- Joins the moving rod of a linear actuator to a 10 mm pivot pin.
- Datum: the pin's axis, which crosses the rod's axis at a right angle.
- The rod is keyed against turning, and the pin lies parallel to the one at the actuator's other end.
- The rod is a 19 mm tube that ends 12 mm before the pin's axis. Its end has an M16x1 internal thread, 15 mm deep.
- The pin runs in a bronze bush, 12 mm outside and 14 mm long, pressed into this part.
- Neighbours on the pin leave 9.7 mm to each side of the rod's axis.
- As the joint folds, the head swings past a wall 12.5 mm from the pin's axis.
- Load: 3,900 N, push or pull.
- Rain and dirt.
- 800 a year.

At 800 a year I want one turned piece with a single cross hole. The head keeps the rod's 19 mm diameter, so it runs on smoothly from the rod and fits between the neighbours.

That diameter also suits the bush. At the edge of the 12 mm hole the round head is still 14.7 mm long, so the 14 mm bush is backed over its full length.

In pull, the section beside the hole is about 72 mm², and 3,900 N gives 54 MPa. 6061-T6 carries that easily. The M16x1 shank is 12 mm long, with a 14.4 mm relief behind the thread so that the shoulder can reach the rod's end; the stress there is 24 MPa. Screwed tight, the hole would stand at a chance angle to the actuator's other pin. So the eye is turned back from the shoulder by up to half a turn, until the two are parallel, and set with medium threadlocker. That leaves a gap of up to 0.5 mm at the shoulder; the thread stays fully engaged and carries push as well as pull.

The head ends 10 mm beyond the pin's axis, with a 3 mm bevel round it. Its corners then swing 11.9 mm from that axis and clear the wall by 0.6 mm; without the bevel they would reach 13.8 mm and hit it.

The model, in CadQuery:

```python
"""Rod eye."""

import cadquery as cq

BUSH_D = 12
ROD_D = 19
EYE_L = 12
EYE_END = 10
EYE_SPIGOT = 12

EYE_SHANK = [(7.2, -EYE_L - EYE_SPIGOT), (8, -EYE_L - EYE_SPIGOT + 0.8), (8, -EYE_L - 2), (7.2, -EYE_L - 2), (7.2, -EYE_L)]  # M16x1 with its relief
EYE_HEAD = [(ROD_D / 2, -EYE_L), (ROD_D / 2, EYE_END - 3), (ROD_D / 2 - 3, EYE_END)]

eye = (
    cq.Workplane("XZ")
    .polyline([(0, -EYE_L - EYE_SPIGOT), *EYE_SHANK, *EYE_HEAD, (0, EYE_END)])
    .close()
    .revolve(360, (0, 0), (0, 1))
)
bore = cq.Workplane("XZ").circle(BUSH_D / 2).extrude(ROD_D, both=True)

result = eye.cut(bore)
```
